Two of these go into each toy, 400,000 a year. One touches the plus cap of an AA cell; the other carries a soldered coil spring, 4.1 mm inside, for a cell's minus end.

Measure from the cell's axis and the battery bay's end wall. The bay's floor lies 7.4 mm below the axis and is 1.2 mm thick. It has a slot 3.6 × 1.0 mm against the wall, centred 3 mm to one side. The cover is 7.8 mm above the axis and the nearest side wall 7.45 mm away. At the spring's terminal a catch on the cover hangs 1.2 mm lower, close against the end wall, from 5.5 mm outward on the slot's side. Plastic keepers cover the zone beyond 5.7 mm to either side, up to 1.6 mm above the axis. They leave a 1.1 mm gap at the wall, and their front faces stand 2.05 mm from it.

A plus cap, at least 1.0 mm high, must make contact; the flat end of a reversed cell must not. A 26 AWG lead is soldered on beneath the floor. Peak current is 1.1 A, spring force 8 N.

A plate stamped from 0.4 mm DC01 strip is enough here, since the coil spring supplies all the force. Nickel plating keeps the contact face clean and lets it take solder.

The plate is 14.6 mm wide and drops in behind the keepers. Left flat, it would have about 0.7 mm of play there, and its tab, bent below the floor, can't hold it back: it stands 0.4 mm clear of the slot's front edge. The contact could then come forward by about 0.65 mm and touch a reversed cell. Both side edges are therefore pressed 0.4 mm forward. They take up 0.8 mm of the keepers' 1.1 mm gap, and leave 0.3 mm of play. In its middle is a pressed pip 1.0 mm high. Its top is 1.4 mm from the wall, 0.65 mm behind the keepers' faces. A cap of 1.0 mm reaches it, while a reversed cell's flat end stops on the keepers. With 0.3 mm of play the pip stays at least 0.35 mm behind their faces. This still needs a test with reversed cells.

The same pip serves the minus side: it is 4 mm across at its root and centres the spring's 4.1 mm bore. One die therefore makes both terminals.

A tab 3 mm wide passes through the floor's slot and is bent 60° underneath, which keeps the plate from lifting out. Its end is the solder tag, with a 0.9 mm hole for the lead, punched in the same die as the pip. The upper corners are cut away and rounded, and so clear the cover's catch by over 0.5 mm.

The model, in CadQuery:

```python
"""Terminal contact."""

import math
import cadquery as cq

WALL = 1.2
CELL_Y = 19.6
PLATE, PIP, PIP_D = 0.4, 1, 2  # the lowest cap of IEC R6, 1.0, reaches a pip past the keepers; a cell's flat end doesn't
BAY_FLOOR = 12.2
BAY_TOP = 27.4
CONTACT_HALF, CONTACT_FOOT, CONTACT_TOP, TAB_W, TAB_L, TAB_BEND = 7.3, BAY_FLOOR - CELL_Y, BAY_TOP - CELL_Y - 0.3, 3, 4.6, 0.3
LOBE = [(CONTACT_HALF, 4), (3.8, CONTACT_TOP), (-3.8, CONTACT_TOP), (-CONTACT_HALF, 4)]
TAB_X, FOLD, HOLE = 3, 60, 0.9  # its tab is the solder tag
TAG_HOLE = 1.3  # from the tag's end
STEP, STEP_X = 0.4, (5, 5.6)  # the side edges stand forward, to take up play behind the keepers; x where the step begins and ends

straight = WALL - TAB_BEND + 0.02
root = CONTACT_FOOT - straight
axis_z = PLATE + TAB_BEND

# The plate, with its side edges stepped forward
back = [(-8, STEP), (-STEP_X[1], STEP), (-STEP_X[0], 0), (STEP_X[0], 0), (STEP_X[1], STEP), (8, STEP)]
section = back + [(x, z + PLATE) for x, z in back[::-1]]
stepped = cq.Workplane("XZ").polyline(section).close().extrude(10, both=True)
plate = (
    cq.Workplane("XY", origin=(0, 0, -1))
    .polyline([(-CONTACT_HALF, CONTACT_FOOT), (CONTACT_HALF, CONTACT_FOOT), *LOBE])
    .close()
    .extrude(3)
    .edges("|Z")
    .fillet(1)
    .intersect(stepped)
)

# The pip, pressed out of the plate
pip = cq.Workplane(obj=cq.Solid.makeCone(PIP_D / 2 + PIP, PIP_D / 2, PIP))
plate = plate.union(pip.translate((0, 0, PLATE))).cut(pip)

# The tab: straight through the bay's floor, then bent under it
neck = cq.Workplane("XY", origin=(TAB_X, root, 0)).box(TAB_W, straight, PLATE, centered=(True, False, False))
bend = (
    cq.Workplane("XZ", origin=(TAB_X, root, 0))
    .center(0, PLATE / 2)
    .rect(TAB_W, PLATE)
    .revolve(FOLD, (0, axis_z - PLATE / 2), (-1, axis_z - PLATE / 2))
)
length = TAB_L - straight - math.radians(FOLD) * (TAB_BEND + PLATE / 2)
tip = (
    cq.Workplane("XY", origin=(TAB_X, root - length / 2, 0))
    .rect(TAB_W, length)
    .moveTo(0, TAG_HOLE - length / 2)
    .circle(HOLE / 2)
    .extrude(PLATE)
    .rotate((0, root, axis_z), (1, root, axis_z), -FOLD)
)

result = plate.union(neck).union(bend).union(tip)
```
